A cooler's fan hangs from a top plate, and one M5 screw at each of two fin towers holds that plate down. Design the anchor for this screw in the tower.

Datum: the plate's underside, which must rest on your part 0.8 mm above the top fin. The fins are nickel-plated aluminium, 0.3 mm thick at 1.6 mm pitch, with collared holes of 11.1 mm, and are soldered at about 160 °C.

The screw has a 0.8 mm pitch. Its tip reaches 19 mm down, and it is threaded over its last 9 mm. To keep it captive, it carries a clip 7 mm across, 8.5 to 9.1 mm below the datum. When undone, it rises until the clip meets the plate, and must be out of its thread by then. The fitter cannot see the hole while he lowers the plate. Plate and fan weigh under 0.5 kg. Quantity: 40,000 a year.

Thin fins cannot hold a thread, so the load is spread over many of them. The nut is 11 mm across and 21 mm long, and passes through thirteen fins with 0.05 mm a side for solder. A flange, 15 mm across and 0.8 mm thick, sits on the top fin and carries the plate at its height.

It is turned from free-cutting brass bar, which cuts a clean thread and takes solder without plating.

The clip needs room inside, so the upper 10 mm is bored to 8 mm, 0.5 mm clear all round. The thread begins 11.5 mm down. That gives 7.5 mm of engagement, and the screw is free after 7.5 mm of its 8.5 mm rise.

As the hole is found blind, a cone 10 mm wide at the mouth leads the clip into the bore, and a second one leads the screw's tip into the thread.

The model, in CadQuery:

```python
"""Tower nut."""

import cadquery as cq

screw_d = 5
nut_d, nut_l, nut_chamfer, nut_flange_d, nut_flange_t = 11, 21, 0.2, 15, 0.8  # the flange lies on the top fin and carries the plate
nut_bore_d, nut_bore_l, nut_mouth = 8, 10, 10  # cones lead the clip into the bore, and the screw's tip into the thread

result = (
    cq.Workplane("XY")
    .circle(nut_d / 2)
    .extrude(-nut_l)
    .faces("<Z")
    .edges()
    .chamfer(nut_chamfer)
    .copyWorkplane(cq.Workplane("XY"))
    .circle(nut_flange_d / 2)
    .extrude(-nut_flange_t)
    .copyWorkplane(cq.Workplane("XY"))
    .cskHole(nut_bore_d, nut_mouth, 90, depth=nut_bore_l)
    .copyWorkplane(cq.Workplane("XY", origin=(0, 0, -nut_bore_l)))
    .cskHole(screw_d, nut_bore_d, 90)
)
```
